Inside an autosampler's arm, a ten-way flat cable rolls back and forth over a turning pinion. A bridge must keep the two apart. Datum: midway between the tops of two posts, z=0; x runs along the arm.
- Posts: at x=±28, about 3.5 × 5 mm on top, each with a pin 2 mm across and 1.8 mm high.
- Pinion: 16 mm across, centred at x=0, top at z=−1.
- Cable: 11 mm wide, held at x=−23.5 by a spring clip, 4 × 12 mm, made for 2 mm panels. Allow 1 N from the cable in mid-span.
- A magnet, 3 mm across and 1 mm thick, sits at (−20, 3.2), z=0 to 1, for the arm's home switch.
- Moving parts pass at y=−9 and y=10, and over the rear half at z=3.2.
- Needed: 3,000 a year.

The clip, the pinion and the parts passing overhead leave room for a flat strip and little else. I make it 62.5 mm long, 12 mm wide and 2 mm thick. The clip then grips it across its full width, and 1.2 mm stays free above for cable and clip.

With 1 N in the middle of the 56 mm span it sags 1 × 56³ / (48 × 2,300 × 8) = 0.2 mm, so it keeps off the pinion, 1 mm below.

Two 2.2 mm holes drop over the posts' pins, and glue holds the strip there. Screw heads would stand in the cable's way. The magnet is glued into a 3.1 mm pocket, 1 mm deep, in the underside, which leaves the cable a smooth top to roll on.

PC-ABS does not disturb the magnet's field. Injection moulding makes holes and pocket in one shot, without slides.

CAD program (FreeCAD, mm):

```python
"""Flex cover. Carries the arm's flat cable over the reach pinion, and the magnet for the arm's home."""

from math import radians, tan

import FreeCAD as App
import Part
from FreeCAD import Vector

DRAFT = 0.6
BLOCK_X = 28
MAGNET_AT = (-20, 3.2)
MAGNET_POCKET = 3.1


def rectangle(x0, x1, y0, y1, z, radius):
    """A rectangular wire at height z, with rounded corners."""
    up = Vector(0, 0, 1)
    xa, xb = x0 + radius, x1 - radius
    ya, yb = y0 + radius, y1 - radius
    return Part.Wire([
        Part.makeLine(Vector(xa, y0, z), Vector(xb, y0, z)),
        Part.makeCircle(radius, Vector(xb, ya, z), up, 270, 360),
        Part.makeLine(Vector(x1, ya, z), Vector(x1, yb, z)),
        Part.makeCircle(radius, Vector(xb, yb, z), up, 0, 90),
        Part.makeLine(Vector(xb, y1, z), Vector(xa, y1, z)),
        Part.makeCircle(radius, Vector(xa, yb, z), up, 90, 180),
        Part.makeLine(Vector(x0, yb, z), Vector(x0, ya, z)),
        Part.makeCircle(radius, Vector(xa, ya, z), up, 180, 270),
    ])


def pad(x0, x1, y0, y1, radius, z0, z1, angle=DRAFT):
    """A rounded block from z0 to z1; its sides lean in by the draft angle."""
    lean = abs(z1 - z0) * tan(radians(angle))
    root = rectangle(x0, x1, y0, y1, z0, radius)
    end = rectangle(x0 + lean, x1 - lean, y0 + lean, y1 - lean, z1, radius - lean)
    return Part.makeLoft([root, end], True, True)


cover = pad(-BLOCK_X - 2.5, BLOCK_X + 4, -6, 6, 1, 0, 2)
for x in (-BLOCK_X, BLOCK_X):
    cover = cover.cut(Part.makeCylinder(1.1, 4, Vector(x, 0, -1)))
cover = cover.cut(Part.makeCylinder(MAGNET_POCKET / 2, 1, Vector(*MAGNET_AT, 0)))

result = cover
Part.show(result)
```
